The star is the rotor of an orbital motor: oil pressure pushes it sideways, and it rolls round inside seven fixed rollers.

- The rollers are 13.48 mm in diameter, in pockets of 13.5 mm on a 66 mm circle. The star has one lobe fewer, and its centre orbits at 2.5 mm.
- It must touch all the rollers in every position, with 0.015 mm of play at a tip when that roller is pressed back into its pocket.
- Plates 56 mm apart close both ends and should leave 0.05 mm of play.
- Two rocking splined heads sit in its centre, both with 12 teeth of module 2.5, 25° flanks, profile shift 0.3 and 32 mm tip diameter. One is 20 mm long, centred 23.6 mm from the rear plate; the other is 6 mm long, centred at 4.5 mm. A loose ring, 27.8 mm across, lies between them.
- Torque is 560 N·m steady and 740 N·m at peak, with rolling contact at about 1,800 MPa.

Contact pressure decides the steel. At 1,800 MPa the surface needs a deep, hard case, so I use 20MnCr5, hardened to 61 HRC with a 0.9 mm case.

The outline follows from the rollers: it lies 6.745 mm, a roller's radius and a trace of play, inside the curve that their centres trace on the star. That gives six lobes with tips at radius 28.76 mm and hollows at 23.76 mm, which differ by twice the orbit.

Both heads have the same teeth, so one spline runs right through and can be broached in a single pass. Its 28 mm inner diameter also takes the loose ring. Roots reach 33 mm and are rounded by 0.5 mm against cracks in the quench. Between them and the lobes' hollows 7.3 mm of steel remains, whose end faces seal against the plates.

The lobes are milled before hardening, then ground together with the faces. The finished width is 55.95 mm.

The part in build123d (millimetres):

```python
"""Star."""

import math
from build123d import *

GEAR_W = 56
ROLLERS, ROLLER_D, ROLLER_CIRCLE, ORBIT = 7, 13.5, 66, 2.5
TIP_PLAY = 0.015
POCKET_PLAY = 0.02
END_PLAY = 0.05
TEETH, FLANK = 12, 25
BIG, SMALL = 2.5, 1.5  # modules
MAJOR = {BIG: 33, SMALL: 20.4}
MINOR = {BIG: 28, SMALL: 16.8}
SHIFT = {BIG: 0.3, SMALL: 0}  # profile shift, the same as on the heads


def polar(r, angle):
    return r * math.cos(math.radians(angle)), r * math.sin(math.radians(angle))


def spline(m, outside, inside, thin=0.0):
    """Twelve involute teeth between two diameters, each flank set back by thin."""
    pitch, flank = m * TEETH / 2, math.radians(FLANK)
    radii = (inside / 2, (inside + outside) / 4, outside / 2)
    rolls = [math.acos(min(pitch * math.cos(flank) / r, 1)) for r in radii]
    thick = (math.pi / 2 + 2 * SHIFT[m] * math.tan(flank) - 2 * thin / m) / TEETH + math.tan(flank) - flank
    halves = [math.degrees(thick - math.tan(a) + a) for a in rolls]
    with BuildSketch() as teeth:
        with BuildLine():
            for k in range(TEETH):
                mid, step = 360 * k / TEETH, 360 / TEETH
                rising, falling = ([polar(r, mid + side * h) for r, h in zip(radii, halves)] for side in (-1, 1))
                ThreePointArc(*rising)
                ThreePointArc(rising[2], polar(radii[2], mid), falling[2])
                ThreePointArc(*falling[::-1])
                ThreePointArc(falling[0], polar(radii[0], mid + step / 2), polar(radii[0], mid + step - halves[0]))
        make_face()
    return teeth.sketch


def socket(m):
    """An inside spline, its roots rounded for the quench."""
    with BuildSketch() as hole:
        add(spline(m, MAJOR[m], MINOR[m]))
        fillet(hole.vertices().sort_by_distance((0, 0, 0))[2 * TEETH:], 0.2 * m)
    return hole.sketch


def lobe_point(angle, stock=0.0):
    """The star's outline: a roller's radius inside the trochoid that the rollers' centres trace on it. A lobe points along +x."""
    slow, fast = (Vector(polar(1, n * angle)) for n in (1, ROLLERS))
    centre = slow * ROLLER_CIRCLE / 2 + fast * ORBIT
    normal = (slow * ROLLER_CIRCLE / 2 + fast * ORBIT * ROLLERS).normalized()
    return centre - normal * (ROLLER_D / 2 - POCKET_PLAY + TIP_PLAY - stock)


def lobes():
    with BuildLine() as outline:
        Spline(*[lobe_point(k) for k in range(360)], periodic=True)
    return outline.edge()


with BuildPart() as part:
    with BuildSketch():
        make_face(lobes())
        add(socket(BIG), mode=Mode.SUBTRACT)
    extrude(amount=GEAR_W - END_PLAY)

result = part.part
```
